Under each drone motor hang a speed controller and a lamp. This cover closes them in from below, lets out cooling air and rain, and comes off without unplugging anything. Origin where motor and arm axes cross; x outward, z up, mm.

- Upper cover: rim at z 0, radii 35.2 to 36.5; its half neck over the arm, radii 12.9 to 14.3, runs out to x −42.
- Arm: 25 diameter, from −x; its clamp is 37 wide, x −27 to −17, down to z −15, with screw heads to −16.7.
- Two M3 screws at y ±26 pass lugs (underside z 6.5) into threads from z 10.
- Controller: 9 thick on edge about y 0, x −13 to 23; its ties reach z −26.
- Motor plug: 12.4 wide, 5.2 high, ends at y 12.5, centred at x 15.5, z −16, with 2.6 leads. It must not work loose.
- Lamp: hold a clear block, 8 x 6 x 3, facing outward at z −20.5 and visible from below. Its board reaches x 31.2 and z −23.5.
- 320 a year, outdoors.

Air, light and a plug all meet in this small cover, so it is printed in PA12 and painted: post, wells and bezel come in one piece with no tool.

The bowl has a 1.3 mm wall and is 28.5 mm deep, which leaves 1.2 mm under the ties. A half neck with 0.4 mm of room follows the arm. A lip 2 mm high centres the upper cover.

Fourteen slots of 3 x 13 mm, 546 mm² in all, open the floor on both sides of the controller, so air passes both its faces and rain drains.

The screw wells rise to the lugs at z 6.5 and leave 4 mm under each screw head. A post stands 0.5 mm behind the motor plug, just below its leads. The cover closes only when the plug is home, and then keeps it there.

The lamp block is glued in a bezel over a 6.8 x 4.8 mm opening and stands about 2 mm proud, so its underside glows too.

The model, in FreeCAD:

```python
"""Cup. Only a cover: no lead runs to it, so it comes off with its two screws. It closes only over a motor plug that is home, and then keeps it there."""

import math
import FreeCAD as App
import Part
from FreeCAD import Vector

M3_CLEAR = 3.4
LEAD_IN = 0.3
POD_R, POD_WALL = 36.5, 1.3
CUP = dict(rim_r=POD_R, height=28.5, lean=3, side_r=160, corner_r=2.5)
NECK_END, NECK_R, NECK_BORE, NECK_BLEND = -42, 14.3, 25.8, 5
MOUNT_Z = 10
MOUNT_T = 3.5
POD_SCREW = 26
POD_BOSS = 8.4
LAMP_Z = -20.5
WINDOW_W = 8
WINDOW_H = 6
WINDOW_X = 33.2
ESC_SIZE = (36, 24, 9)
ESC_X = 5
ESC_Z = -10.5
ESC_SOCKET = (10.5, 5.5)
KEEPER_W, KEEPER_FOOT, KEEPER_PLAY = 2.6, 4, 0.5  # the cup's post behind the motor plug
VENT, VENT_PITCH, VENTS = (3, 13), (6, 20), 7


def sin(degrees):
    return math.sin(math.radians(degrees))


def cos(degrees):
    return math.cos(math.radians(degrees))


def on_arc(centre, radius, angle):
    """The point at an angle on a circle in the XZ plane."""
    return centre + Vector(radius * cos(angle), 0, radius * sin(angle))


def bowl(rim_r, height, lean, side_r, corner_r, inset=0.0, past=0.0):
    """A solid bowl on its rim: a bulging side that leans in, a rounded corner, and a flat top."""
    top = height - inset
    side = side_r - inset
    corner = corner_r - inset
    centre = Vector(rim_r - side_r * cos(lean), 0, -side_r * sin(lean))
    start = math.degrees(math.asin((-past - centre.z) / side))
    end = math.degrees(math.asin((top - corner - centre.z) / (side - corner)))
    corner_centre = on_arc(centre, side - corner, end)

    rim = on_arc(centre, side, start)
    side_end = on_arc(centre, side, end)
    top_end = corner_centre + Vector(0, 0, corner)
    half = Part.Wire([
        Part.LineSegment(Vector(0, 0, -past), rim).toShape(),
        Part.Arc(rim, on_arc(centre, side, (start + end) / 2), side_end).toShape(),
        Part.Arc(side_end, on_arc(corner_centre, corner, (end + 90) / 2), top_end).toShape(),
        Part.LineSegment(top_end, Vector(0, 0, top)).toShape(),
        Part.LineSegment(Vector(0, 0, top), Vector(0, 0, -past)).toShape(),
    ])
    return Part.Face(half).revolve(Vector(0, 0, 0), Vector(0, 0, 1), 360)


def pod_half(shape):
    """Half a pod above z = 0: a barrel that blends into a short neck round the arm."""
    left, right = Vector(NECK_END, NECK_R, 0), Vector(NECK_END, -NECK_R, 0)
    section = Part.Wire([
        Part.Arc(left, Vector(NECK_END, 0, NECK_R), right).toShape(),
        Part.LineSegment(right, left).toShape(),
    ])
    neck = Part.Face(section).extrude(Vector(NECK_R, 0, 0))
    half = bowl(**shape).fuse(neck).removeSplitter()
    # the neck meets the barrel in the only free curve
    half = half.makeFillet(NECK_BLEND, [e for e in half.Edges if isinstance(e.Curve, Part.BSplineCurve)])
    half = half.cut(bowl(**shape, inset=POD_WALL, past=1))
    return half.cut(Part.makeCylinder(NECK_BORE / 2, 25, Vector(-25, 0, 0), Vector(-1, 0, 0)))


CUP_SEAT = MOUNT_Z - MOUNT_T - 4  # the screw heads, at the top of their wells
MR30_PLUG = 8

floor = POD_WALL - CUP["height"]
cup = pod_half(CUP).mirror(Vector(0, 0, 0), Vector(0, 0, 1))

# lip that centres the cowl
lip = Part.makeCylinder(POD_R - POD_WALL + 0.2, 4.5, Vector(0, 0, -2.5))
lip = lip.cut(Part.makeCylinder(POD_R - POD_WALL - 1.5, 4.5, Vector(0, 0, -2.5)))
lip = lip.cut(Part.makeBox(34, 50, 6.5, Vector(-POD_R - 17, -25, -3.5)))
step = Part.makeCylinder(POD_R, 3).cut(Part.makeCylinder(POD_R - POD_WALL - 0.4, 3))
cup = cup.fuse(lip.cut(step)).removeSplitter()

# screw wells
for y in (POD_SCREW, -POD_SCREW):
    cup = cup.fuse(Part.makeCylinder(POD_BOSS / 2, MOUNT_Z - MOUNT_T - floor, Vector(0, y, floor)))
    cup = cup.cut(Part.makeCylinder(M3_CLEAR / 2, 80, Vector(0, y, floor - 40)))
    cup = cup.cut(Part.makeCylinder(3.1, 40, Vector(0, y, CUP_SEAT - 40)))

# slots on both sides of the speed controller let out the air and rain which pass the open motor
slots = []
for i in range(VENTS):
    x = (i - (VENTS - 1) / 2) * VENT_PITCH[0]
    for y in (-VENT_PITCH[1] / 2, VENT_PITCH[1] / 2):
        slots.append(Part.makeBox(VENT[0], VENT[1], 4, Vector(x - VENT[0] / 2, y - VENT[1] / 2, floor - 2)))
cup = cup.cut(Part.makeCompound(slots))

# post behind the motor plug, under its leads
high = ESC_Z - ESC_SOCKET[1] - 1.4 - floor
foot = Vector(ESC_X + ESC_SOCKET[0] - 0.5 - KEEPER_W / 2, ESC_SIZE[2] / 2 + MR30_PLUG + KEEPER_PLAY, floor)
outline = [(0, 0), (KEEPER_FOOT, 0), (KEEPER_FOOT / 2, high), (LEAD_IN, high), (0, high - LEAD_IN), (0, 0)]
post = Part.Face(Part.makePolygon([foot + Vector(0, y, z) for y, z in outline]))
cup = cup.fuse(post.extrude(Vector(KEEPER_W, 0, 0)))

# lamp bezel
bezel_w, bezel_h = WINDOW_W + 2.8, WINDOW_H + 2.8
bezel = Part.makeBox(1.9, bezel_w, bezel_h, Vector(WINDOW_X - 0.9, -bezel_w / 2, LAMP_Z - bezel_h / 2))
bezel = bezel.makeFillet(1.5, [e for e in bezel.Edges if e.Length < 2])
cup = cup.fuse(bezel)

# its hood
corner = Vector(33.5, -(WINDOW_W / 2 + 1.6), LAMP_Z + WINDOW_H / 2 + 0.5)
outline = [(0, 0), (3, 0), (3, 1.5), (1, 5), (0, 5), (0, 0)]
hood = Part.Face(Part.makePolygon([corner + Vector(x, 0, z) for x, z in outline]))
cup = cup.fuse(hood.extrude(Vector(0, WINDOW_W + 3.2, 0)))

for x, w, h in ((WINDOW_X, WINDOW_W + 0.6, WINDOW_H + 0.6), (WINDOW_X - 2.5, WINDOW_W - 1.2, WINDOW_H - 1.2)):
    cup = cup.cut(Part.makeBox(5, w, h, Vector(x, -w / 2, LAMP_Z - h / 2)))

result = cup.removeSplitter()
Part.show(result)
```
